Three of these sliding jaws carry the fingers of an air gripper, 1,800 a year, in coolant mist and chips. Measured open, from the gripper's axis and the guide's floor, it runs in an aluminium T-slot 25 wide and 12 high (± 0.015 mm) with a 14.3 mm mouth, ending at radius 52.8; a fixed cover 20 to 21.2 mm high reaches to radius 19; a wedge drives it 10 mm both ways by a rib 4.98 mm thick, sloping outward and down at 35 degrees to the axis, its outer face at radius 19.5 at height 19.5; an arm holds the rib from 6.9 to 3.2 mm on the right of the centre line, looking outward with the fingers up, and it ends 3 mm beyond. Fingers take M6 threads with 9 mm sleeves on top at radii 35.5 and 53.5, or M5 with 7 mm sleeves on the end, 13 mm apart, and bring 80 N m of roll; the shop has only plain grinding wheels.

The rib must push and pull, yet a plain wheel has to reach both faces of its groove. The 5.00 mm groove therefore opens to one side, and a 4.5 mm lip closes it inward. Sliding under load calls for a hard skin on a tough core: 16MnCr5, milled from bar, case hardened, ground and blackened.

The foot is ground to 24.97 by 11.97 mm, which leaves 0.03 mm of play at the middle fit. A relief 0.4 mm deep beside the neck lets the wheel run out. Two pockets in the sole hold grease.

The inner part is 19.5 mm high and passes 0.5 mm under the cover. The finger pad rises to 21.5 mm, just above the cover, and stays outside it when closed. It is 33.5 by 14 mm; where the sleeve seats cut it, 80 N m gives 80,000 / 1,002 = 80 MPa.

The model, in build123d:

```python
"""Jaw. x runs outward from its inner end, 12.5 mm from the gripper's axis when open, and z up from its sole.

SLOT_Z and RAMP_Z count from the gripper's mounting face, 74 mm below the guide's floor.
"""

from collections import namedtuple
from math import cos, radians, sin, tan
from build123d import *

RAMP_ANGLE = 35  # from the axis
SLOPE = tan(radians(RAMP_ANGLE))
FOOT_PLAY = 0.03
CHAMFER = 0.5
BREAK = 0.3
Tapped = namedtuple("Tapped", "d pitch drill thread depth")
Groove = namedtuple("Groove", "x top bottom width")
SLOT_Z = 74
SLOT_W = 25
SLOT_H = 12
JAW_TIP_R, JAW_H, JAW_NECK = 63.5, 21.5, 14
JAW_L = 51
JAW_R = JAW_TIP_R - JAW_L
JAW_LOW, PAD_L = 19.5, 33.5  # the low part passes under the centre cover
FOOT_W, FOOT_H, FOOT_CHAMFER = SLOT_W - FOOT_PLAY, SLOT_H - FOOT_PLAY, 0.8
RELIEF_W, RELIEF_DEPTH = 1, 0.4  # run-out for the wheel that grinds the foot
FINGER_EDGE, FINGER_PITCH = 10, 18
FINGER_X = (JAW_L - FINGER_EDGE - FINGER_PITCH, JAW_L - FINGER_EDGE)
FINGER = Tapped(6, 1, 5, 11, 13)  # depths
FINGER_SEAT = (9, 2.1)  # H7 for ZBH-9 centring sleeves
END_PITCH, END_H = 13, 5
END = Tapped(5, 0.8, 4.2, 9, 11)  # depths
END_SEAT = (7, 1.6)  # H7 for ZBH-7 centring sleeves
GREASE_X, GREASE_L, GREASE_W, GREASE_DEPTH = (28, 34), 20, 3, 0.6  # pockets in the sole
RAMP_R, RAMP_Z = 19.5, SLOT_Z + JAW_LOW  # where the pushing face comes out of the jaw's top
HOOK_T = 5
LIP_T = 4.5
HOOK_W = 6
HOOK_ROOM = 0.2
HOOK_FLOOR = HOOK_W / 2 + HOOK_ROOM
HOOK_ROOT = 0.5  # radius in the grooves
DOWN = (Align.CENTER, Align.CENTER, Align.MAX)


def hole(d, depth, lead_in=0):
    Cylinder(d / 2, depth, align=DOWN, mode=Mode.SUBTRACT)
    if lead_in:
        Cone(d / 2, d / 2 + lead_in, lead_in, align=DOWN, mode=Mode.SUBTRACT)


def tapped_hole(size, lead_in=0):
    hole(size.drill, size.depth)
    hole(size.d, size.thread, lead_in)


def ramp_plane(x, z):
    """The pushing face of the hook: x runs down the ramp, z points out of the wedge into the jaw."""
    a = radians(RAMP_ANGLE)
    return Plane(origin=(x, 0, z), x_dir=(sin(a), 0, -cos(a)), z_dir=(cos(a), 0, sin(a)))


def across(ramp):
    """The plane of the hook's section: x across the ramp, y out of the wedge."""
    return Plane(origin=ramp.origin, x_dir=ramp.y_dir, z_dir=ramp.x_dir)


def hook_walls(x, top, bottom, width, stock=0):
    """Outer and inner wall of a hook's groove, as (x, z) from top to bottom; the acute edge of each is cut back to a land."""
    wide, spare = (v / cos(radians(RAMP_ANGLE)) for v in (width, stock))
    low, back, land = x + (top - bottom) * SLOPE, BREAK * SLOPE, BREAK + spare / SLOPE
    outer = [(x + back, top), (x + back, top - land), (low - spare, bottom)]
    inner = [(x - wide + spare, top), (low - wide - back, bottom + land), (low - wide - back, bottom)]
    return outer, inner


def hook_groove(size, side):
    """The room of a hook's groove, with round roots, open toward +y (side 1) or -y (side -1)."""
    outer, inner = hook_walls(*size)
    with BuildPart() as room:
        with BuildSketch(Plane.XZ.offset(side * HOOK_FLOOR)):
            Polygon(*inner, *reversed(outer), align=None)
        extrude(amount=FOOT_W, dir=(0, side, 0))
        floor = room.faces().sort_by(Axis((0, 0, 0), (0, side, 0)))[0]
        fillet(floor.edges().filter_by(Axis.X, reverse=True), HOOK_ROOT)
    return room.part


JAW_GROOVE = Groove(RAMP_R - JAW_R, JAW_LOW, 0, HOOK_T)
WING_X = {side: JAW_GROOVE.x + (JAW_LOW - FOOT_H) * SLOPE - back / cos(radians(RAMP_ANGLE)) for side, back in ((-1, 0), (1, HOOK_T + LIP_T))}
JAW_RAMP = ramp_plane(RAMP_R - JAW_R, RAMP_Z - SLOT_Z)
OUTWARD = Rot(0, 90, 0)

hook = hook_groove(JAW_GROOVE, -1)
with BuildPart() as jaw:
    # T-section
    with BuildSketch(Plane.YZ) as section:
        Rectangle(FOOT_W, FOOT_H, align=(Align.CENTER, Align.MIN))
        chamfer(section.vertices(), FOOT_CHAMFER)
        Rectangle(JAW_NECK - 2 * RELIEF_DEPTH, JAW_LOW, align=(Align.CENTER, Align.MIN))
        with Locations((0, JAW_LOW)):
            Rectangle(JAW_NECK, JAW_LOW - FOOT_H - RELIEF_W, align=(Align.CENTER, Align.MAX))
    extrude(amount=JAW_L)

    # Finger pad, and the threads and sleeve seats on top and at the end
    with BuildSketch(Plane.XY.offset(JAW_LOW)):
        with Locations((JAW_L - PAD_L / 2, 0)):
            Rectangle(PAD_L, JAW_NECK)
    extrude(amount=JAW_H - JAW_LOW)
    chamfer(jaw.edges().group_by(Axis.Z)[-1], BREAK)
    with Locations([(x, 0, JAW_H) for x in FINGER_X]):
        tapped_hole(FINGER)
        hole(*FINGER_SEAT, BREAK)
    with Locations([Pos(JAW_L, side * END_PITCH / 2, END_H) * OUTWARD for side in (-1, 1)]):
        tapped_hole(END)
        hole(*END_SEAT, BREAK)

    # The hook's groove; then the slanted nose, the end of the lip, and their chamfers
    add(hook, mode=Mode.SUBTRACT)
    with BuildSketch(across(JAW_RAMP)):
        with Locations((0, -HOOK_T - LIP_T)):
            Rectangle(2 * FOOT_W, JAW_H, align=(Align.CENTER, Align.MAX))
        with Locations((-HOOK_W / 2, -HOOK_T / 2)):
            Rectangle(FOOT_W, JAW_H, align=(Align.MAX, Align.MAX))
        with Locations((-HOOK_W / 2, -HOOK_T)):
            RegularPolygon(BREAK, 4)
        with Locations((-FOOT_W / 2, 0), (FOOT_W / 2, -HOOK_T - LIP_T)):
            RegularPolygon(CHAMFER, 4)
    extrude(amount=JAW_L, both=True, mode=Mode.SUBTRACT)

    # Lead-ins on top of the foot's wings
    for side, x in WING_X.items():
        with BuildSketch(Plane.XZ.offset(-side * JAW_NECK / 2)):
            with Locations((x, FOOT_H)):
                RegularPolygon(CHAMFER, 4)
        extrude(amount=FOOT_W, dir=(0, side, 0), mode=Mode.SUBTRACT)

    # Grease pockets
    with BuildSketch():
        with Locations([(x, 0) for x in GREASE_X]):
            SlotOverall(GREASE_L, GREASE_W, rotation=90)
    extrude(amount=GREASE_DEPTH, mode=Mode.SUBTRACT)

result = jaw.part
```
